This part holds a 0.7 kg battery, 150 x 64 x 34 mm, crosswise under the deck of a tracked robot and shields it from grit and stones thrown up from the ground. It spans 250 mm between two side plates, each with two M4 screw holes 22 mm fore and aft of its middle, and ties them against a spreading pull of 52 N. Two 20 mm bands, 40 mm either side of the middle, go round battery and part together; staff open them from below and slide the battery out forwards, and the yearly need is 1,000.

The battery must slide forwards, so the tray has no lip at the front or back. Its 64 mm width equals the battery's, so the bands lie flat against both and stop the pack from creeping.

It is 2 mm 5052 aluminium, laser cut, with a 22 mm tab bent down at each end and then anodised. Two 5.4 mm holes in each tab take M4 clinch nuts, so the screws are driven from outside. The flat top stands 12.5 mm above them.

The sheet is closed under the whole 150 mm of the battery. Outside it, on each side, is a 30 x 40 mm window, which leaves two 12 mm strips. These are the weakest section. The pull, 11.5 mm below the sheet's middle, gives 600 N mm there, and the battery's weight about 150. Over 24 x 2² / 6 = 16 mm³ that is 47 MPa, about a quarter of this alloy's yield.

The part in build123d (millimetres):

```python
"""Battery tray."""

from build123d import *

SHEET = 2  # thickness of the tray
PLATE = 2.5  # thickness of a side plate
PLATE_IN = 125  # inner face of a side plate
PLATE_OUT = PLATE_IN + PLATE
CLINCH_NUTS = {3: (4.2, 6.3, 1.5), 4: (5.4, 7.9, 2)}  # self-clinching nuts and posts: hole, body, height
M4_CLINCH = CLINCH_NUTS[4][0]
TRAY_RISE = 12.5
TRAY_TAB = 22
TRAY_SCREWS = (-22, 22)
TRAY_WINDOW, TRAY_WINDOW_X, TRAY_WINDOW_R = (30, 40), 95, 6  # beside the battery
BATTERY = (150, 64, 34)


def cross_member(thickness, width, rise, tab):
    """Spans between the plates, with a tab turned down at each end; its top lies at z = rise."""
    with BuildPart() as member:
        with BuildSketch(Plane.XZ) as section:
            with Locations((0, rise)):
                Rectangle(2 * PLATE_IN, tab, align=(Align.CENTER, Align.MAX))
            fillet(section.vertices().group_by(Axis.Y)[-1], 2 * thickness)
            with Locations((0, rise - thickness)):
                RectangleRounded(2 * (PLATE_IN - thickness), 2 * tab, thickness, align=(Align.CENTER, Align.MAX), mode=Mode.SUBTRACT)
        extrude(amount=width / 2, both=True)
    return member.part


width = BATTERY[1]
window = TRAY_WINDOW
window_xs = (-TRAY_WINDOW_X, TRAY_WINDOW_X)

member = cross_member(SHEET, width, TRAY_RISE, TRAY_TAB)
with BuildPart() as part:
    add(member)
    fillet(part.edges().filter_by(Axis.X).group_by(Axis.Z)[0], 2)
    with Locations(*[(0, v) for v in TRAY_SCREWS]):
        Cylinder(M4_CLINCH / 2, 2 * PLATE_OUT, rotation=(0, 90, 0), mode=Mode.SUBTRACT)
    with BuildSketch(Plane.XY.offset(TRAY_RISE)):
        with Locations(*[(x, 0) for x in window_xs]):
            RectangleRounded(*window, TRAY_WINDOW_R)
    extrude(amount=-SHEET, mode=Mode.SUBTRACT)

result = part.part
```
